180 of these are needed a year, nine for each machine: the shaft of a robot's joint motor, which also drives the first gear. All positions are from the motor's front face, positive to the rear.

- Driven gear: module 2, 77 teeth, 97 mm from the shaft's axis, from −42 to −18.
- Seal lip for 30 mm, near 0.
- Ball bearings: bore 25 from 9 to 24, bore 17 from 108 to 118.
- Rotor, bore 24, pressed on from 28 to 94.
- Brake disc, bore 15 with a flat 6.5 from the axis, from 126 to 144.
- Resolver, bore 8, from 146 to 160.

The shaft goes in from the front, after the seal and the front bearing. It gives 24 N m at peak and runs to about 3700 rpm.

A centre distance of 97 with module 2 and 77 teeth leaves exactly 20 teeth for the shaft. I cut them into the shaft itself, so the pinion needs no key, and no bore that would add run-out.

The shaft is 42CrMo4 bar, turned and hobbed, with hardened teeth and ground seats. From the teeth, 44 across, every step toward the rear is smaller: 30, 25, 24, 22, 17, 15 and 8. So each part slides freely to its own seat. One milled flat drives the brake disc.

The teeth are 22 long and overlap the gear by 21. At 24 N m they carry 1200 N, which gives 1200 / (21 × 2 × 0.32) = 89 MPa at the root. The overhang bends the shaft at the front bearing with 1277 N × 45 mm / 1534 mm³ = 37 MPa. Both are low for this steel.

The model, in FreeCAD:

```python
"""Motor shaft."""

import math
import FreeCAD as App
import Part
from FreeCAD import Vector

TIGHT = 0.02
LEAD_IN = 0.5
SEAT, BOND = 0.01, 0.05  # a small bearing's seat (m5), and the gap for retaining compound


def polar(r, angle):
    return Vector(r * math.cos(math.radians(angle)), r * math.sin(math.radians(angle)), 0)


def stepped(outside, inside=None, edge=LEAD_IN, plain=0):
    """Half section of a turned piece as (r, z). Outside and inside are written z, diameter, z, diameter, ... z; every outer corner gets a lead-in, but for those of one plain diameter and those at a step less than about two lead-ins high, such as from 25 to 24."""
    def line(steps):
        return [(d / 2, z) for z0, d, z1 in zip(steps[::2], steps[1::2], steps[2::2]) for z in (z0, z1)]
    sharp, points = line(outside) + line(inside or (outside[0], 0, outside[-1]))[::-1], []
    for a, b, c in zip(sharp[-1:] + sharp, sharp, sharp[1:] + sharp[:1]):
        convex = (b[0] - a[0]) * (c[1] - b[1]) > (b[1] - a[1]) * (c[0] - b[0])
        if convex and b[0] and 2 * b[0] != plain and min(math.dist(a, b), math.dist(b, c)) > 1.9 * edge > 0:
            points += [tuple(u + (v - u) * edge / math.dist(b, p) for u, v in zip(b, p)) for p in (a, c)]
        else:
            points.append(b)
    return points


MODULE = 2
PINION_TEETH = 20
BACKLASH = 0.12
PINION_SPAN = (-39, -17)
MOTOR_SHAFT = stepped((PINION_SPAN[0], MODULE * (PINION_TEETH + 2), PINION_SPAN[1], 30, 9, 25 + SEAT, 24, 24 + 2 * TIGHT, 100, 22, 108, 17 + SEAT, 118, 15 - BOND, 144, 8 - BOND, 160))
BRAKE_FLAT = (126, 144, 6.5)


def turned(half):
    points = [Vector(r, 0, z) for r, z in half]
    section = Part.Face(Part.makePolygon(points + points[:1]))
    return section.revolve(Vector(0, 0, 0), Vector(0, 0, 1), 360)


def flat(shape, z0, z1, x):
    return shape.cut(Part.makeBox(10, 30, z1 - z0, Vector(x, -15, z0)))


def half_tooth(module, teeth, r, backlash):
    """Half the angle of an involute tooth (20 degrees) at radius r."""
    involute, base = lambda a: math.tan(a) - a, module * teeth / 2 * math.cos(math.radians(20))
    return math.degrees((math.pi / 2 - backlash / module) / teeth + involute(math.radians(20)) - involute(math.acos(min(1, base / r))))


def spur_teeth(blank, module, teeth, z0, z1, backlash=BACKLASH):
    """Cuts the gaps into a blank; a tooth stands on +x."""
    pitch, step, edges = module * teeth / 2, 360 / teeth, []
    root, tip = pitch - 1.25 * module, pitch + module + 0.2
    start = max(root, pitch * math.cos(math.radians(20)))
    flank = [(r, half_tooth(module, teeth, r, backlash)) for r in (start, (2 * start + tip) / 3, tip)]
    for k in range(teeth):
        a, b = ([polar(r, step * k + side * t) for r, t in flank] for side in (-1, 1))
        feet = [polar(root, step * k + t) for t in (-flank[0][1], flank[0][1], step - flank[0][1])]
        if start > root:
            edges.append(Part.makeLine(feet[0], a[0]))
        edges += [Part.Arc(*a).toShape(), Part.makeLine(a[2], b[2]), Part.Arc(*b[::-1]).toShape()]
        if start > root:
            edges.append(Part.makeLine(b[0], feet[1]))
        edges.append(Part.makeLine(feet[1], feet[2]))
    gear = Part.Face(Part.Wire(edges)).extrude(Vector(0, 0, z1 - z0))
    gear.translate(Vector(0, 0, z0))
    gaps = Part.makeCylinder(tip + 1, z1 - z0, Vector(0, 0, z0)).cut(gear)
    return blank.cut(gaps)


shaft = turned(MOTOR_SHAFT)
# The seam of the turned faces lies in a tooth gap, so that no tooth is split
shaft.rotate(Vector(0, 0, 0), Vector(0, 0, 1), 180 / PINION_TEETH)
shaft = spur_teeth(shaft, MODULE, PINION_TEETH, *PINION_SPAN)
shaft = flat(shaft, *BRAKE_FLAT)

result = shaft
Part.show(result)
```
